We need the swivel pin for the front caster of a floor robot, 60,000 a year. It hangs the caster from a plastic hatch and lets it turn endlessly.

Take the hatch's lower thrust face as zero, up positive. The hatch has a 4.2 mm bore from 0 to 7.8 mm. The caster's holder sits just below, with its top at -0.2 mm and a blind bore of 3.92 mm, 6.2 mm deep. The pin is pushed in from above, must stay fixed in the holder and must not pull through the hatch.

The roller's axle lies 19 mm below zero and 6 mm to the side. It carries 4 N upward and, when the robot drives against a sill, up to 20 N level. The caster meets wet floors. The bore is greased.

A plain headed pin does the job, so it is cold headed from stainless wire: little waste at this number, and no rust from mop water.

The shank is 4 mm, which leaves 0.2 mm of play in the hatch and 0.08 mm of press in the holder. Bending is worst where the pin enters the holder: 20 x 19 + 4 x 6 = 404 N mm. Over a section modulus of 6.3 mm³ that makes 64 MPa, which is low for this steel.

Under the head it is 14 mm long. That spans the hatch, leaves 0.4 mm of end float and puts 5.8 mm into the holder, just short of the bottom of its bore. The 7 mm head can't pass the 4.2 mm bore; it is 1.5 mm high with a bevelled rim. A 0.3 mm lead-in at the tip starts the pin squarely in the press.

The model, in build123d:

```python
"""Caster stem. z = 0 is the underside of its head, 8 mm above the hatch's lower thrust face."""

from build123d import *

STEM_D = 4
STEM_L = 14
STEM_PROFILE = [(0, -STEM_L), (STEM_D / 2 - 0.3, -STEM_L), (STEM_D / 2, 0.5 - STEM_L), (STEM_D / 2, 0), (3.5, 0), (3.5, 1.1), (3.1, 1.5), (0, 1.5)]


def outline(points):
    """A closed outline; a point with a third item lies on an arc between its neighbours."""
    edges, count = [], len(points)
    for k, a in enumerate(points):
        b, c = points[(k + 1) % count], points[(k + 2) % count]
        if len(a) == 2:
            edges.append(Edge.make_line(a, b) if len(b) == 2 else Edge.make_three_point_arc(a, b[:2], c))
    face = Face(Wire(edges))
    return face if face.normal_at().Z > 0 else -face


def turned(profile, x=0, y=0):
    """A profile of (r, z) revolved about the upright through x, y."""
    return Pos(x, y) * Solid.revolve(Plane.XZ * outline(profile), 360, Axis.Z)


with BuildPart() as part:
    add(turned(STEM_PROFILE))

result = part.part
```
